Four of these carry each wire shelf in a freezer at -18 °C, and staff move them by hand, without tools, to change its height. They fit upright slots 14 mm high and 2 mm wide with round ends, 25 mm apart in 0.91 mm steel, with 9 mm free behind; measured from the front of that steel, the shelf's 7.94 mm side rod runs past with its centre 11 mm out, and a cross bar of the same size starts 15 mm out, 6 mm to one side of the slot's centre. A shelf carries 300 N of goods, or 75 N for each part, and it mustn't slide out when a customer drags a pack forward. With 16 in a cabinet, 48,000 are needed a year.

Everything this clip does lies in one plane, so it is a flat profile, blanked in one stroke from 1.52 mm stainless strip. There are no bends, and stainless needs no coating to chip off in the slots.

A tooth hangs 5 mm down behind the slot's lower end. The hooked end is 10.5 mm high, so it passes the 14 mm slot when raised, then drops and locks. The shelf's load holds it down.

Below the slot a heel reaches 10 mm down the steel's face. The load's moment, 75 N × 11 mm, is taken between heel and tooth as a pair of forces of about 90 N.

The cradle is 9.5 mm wide for the 7.94 mm rod. Its outer horn rises 7 mm above the seat and stands in the way of the cross bar, so the shelf must be lifted that far to come forward. Outer corners are rounded by 0.8 mm for fingers.

CAD program (OpenSCAD, mm):

```openscad
// Shelf clip. Hook, neck, a heel on the rail's face, and a cradle for the shelf's rod, whose horn stops a cross bar.

$fn = 96;

CLIP_T = 1.52;
CLIP_SEAT = 2;
CLIP_R = 0.8;
CLIP_GAP = 1.6;
CLIP = [
    [-5, -5], [-CLIP_GAP, -5], [-CLIP_GAP, 0], [0, 0], [0, -10], [4, -10], [19, -1],
    [19, 9], [15.5, 9], [15.5, CLIP_SEAT], [6, CLIP_SEAT], [6, 5.5], [-5, 5.5]
];
EPS = 0.01;

// Fills an inner corner at the origin that opens to +x and +y.
module inner_fillet(r) {
    difference() {
        translate([-EPS, -EPS]) square(r + EPS);
        translate([r, r]) circle(r);
    }
}

module clip_profile() {
    // Outer corners are rounded; the top of the hook's gap stays sharp.
    offset(r = CLIP_R) offset(delta = -CLIP_R) polygon(CLIP);

    // The two corners of the cradle's seat.
    translate(CLIP[10]) inner_fillet(CLIP_R);
    translate(CLIP[9]) mirror([1, 0]) inner_fillet(CLIP_R);
}

module clip() {
    rotate([90, 0, 0])
        linear_extrude(CLIP_T, center = true)
            clip_profile();
}

clip();
```
